Four nested coil springs in a robot's balancer push on one seat, which pulls a rod. Please design the seat.

The springs measure, outside and inside: 226/178, 174/138, 134/106 and 102/80 mm. Only 2 mm separates one from the next, and they must not rub. Together they push with 17.5 to 34 kN, once per swing of the arm.

The rod is 50 mm thick. An M33 stud stands out of its end face, with a nut 50 mm across flats and 29 mm high, tightened to about 100 kN. Taking that end face as zero, the housing's back wall comes as near as 38 mm. A 96 mm opening in the wall is closed by a cover at 59 mm. The housing's bore is 232 mm, with a 12 mm radius in its back corner.

It is greased and closed in. 300 a year.

The seat has to centre four springs, so it is a stepped disc. Each spring stands on its own step, round a pilot 1 mm smaller than its inside: 177, 137, 105 and 79 mm. A spring can then shift 0.5 mm, and two neighbours still keep 1 mm between them.

The disc is 224 mm across and 36 mm high in all. A nut on its back face would end 65 mm from the rod's face and hit the cover at 59. I sink it into a 76 mm recess, wide enough for a socket, so that it ends at 47 mm. The 18 mm of steel left under it carry 34,000 / (π x 50 x 18) = 12 N/mm² in shear round the nut. Bending weighs more. Even if the whole force came from the outer spring, 101 mm from the axis, and the nut held it at 21 mm, a cut across the disc would carry 34,000 x (101 - 21) / π = 866,000 N mm. Without the thinner rim outside 200 mm, that cut is 166 mm wide and at least 16 mm thick, which makes 866,000 / (166 x 16² / 6) = 122 N/mm². C45 bar this thick yields at about 275. The stud passes a 34 mm hole.

At the back, the rim steps down to 200 mm over 5 mm of height, which clears the housing's corner radius.

Everything is round, so it is turned from C45 bar, which also bears the nut's pressure. Grease protects it.

CAD program (CadQuery, mm):

```python
"""Spring seat. The outer spring stands at z = 0. The rod's end face lies at z = 20, and the housing's back wall toward -z."""

import cadquery as cq

LEAD_IN = 0.8
SPRINGS = {"Outer": (226, 24, 9.5, 680), "Middle": (174, 18, 13, 740), "Inner": (134, 14, 17, 735),
           "Core": (102, 11, 19.5, 610)}  # outside, wire, active coils, free length
SPRING_ENDS, SPRING_PLAY = {"Outer": (0, 306), "Middle": (4, 310), "Inner": (8, 310), "Core": (16, 286)}, 1
ROD_THREAD = 33
SEAT_T = 16

SPRING_PILOT = {name: outside - 2 * wire - SPRING_PLAY for name, (outside, wire, coils, free) in SPRINGS.items()}
SEAT_HUB = 20
SEAT_LEVELS = [rear for rear, front in SPRING_ENDS.values()] + [SEAT_HUB]

# Back boss and flange
seat = cq.Workplane("XY", origin=(0, 0, -SEAT_T)).circle(200 / 2).extrude(5).edges("<Z").chamfer(LEAD_IN)
flange = (
    cq.Workplane("XY", origin=(0, 0, 5 - SEAT_T))
    .circle(224 / 2)
    .extrude(SEAT_T - 5)
    .edges("<Z or >Z")
    .chamfer(LEAD_IN)
)
seat = seat.union(flange)

# Stepped pilots that centre the springs
for diameter, level in zip(SPRING_PILOT.values(), SEAT_LEVELS[1:]):
    pilot = cq.Workplane("XY").circle(diameter / 2).extrude(level).edges(">Z").chamfer(LEAD_IN)
    seat = seat.union(pilot)

# Rear recess and rod hole
seat = seat.cut(cq.Workplane("XY", origin=(0, 0, -SEAT_T)).circle(76 / 2).extrude(SEAT_T + 2))
seat = seat.cut(cq.Workplane("XY").circle((ROD_THREAD + 1) / 2).extrude(SEAT_HUB))

# Lead-ins of the recess and of both ends of the rod hole
seat = seat.faces("<Z").edges(cq.selectors.RadiusNthSelector(0)).chamfer(LEAD_IN)
seat = seat.edges(cq.selectors.RadiusNthSelector(0)).chamfer(LEAD_IN)

result = seat
```
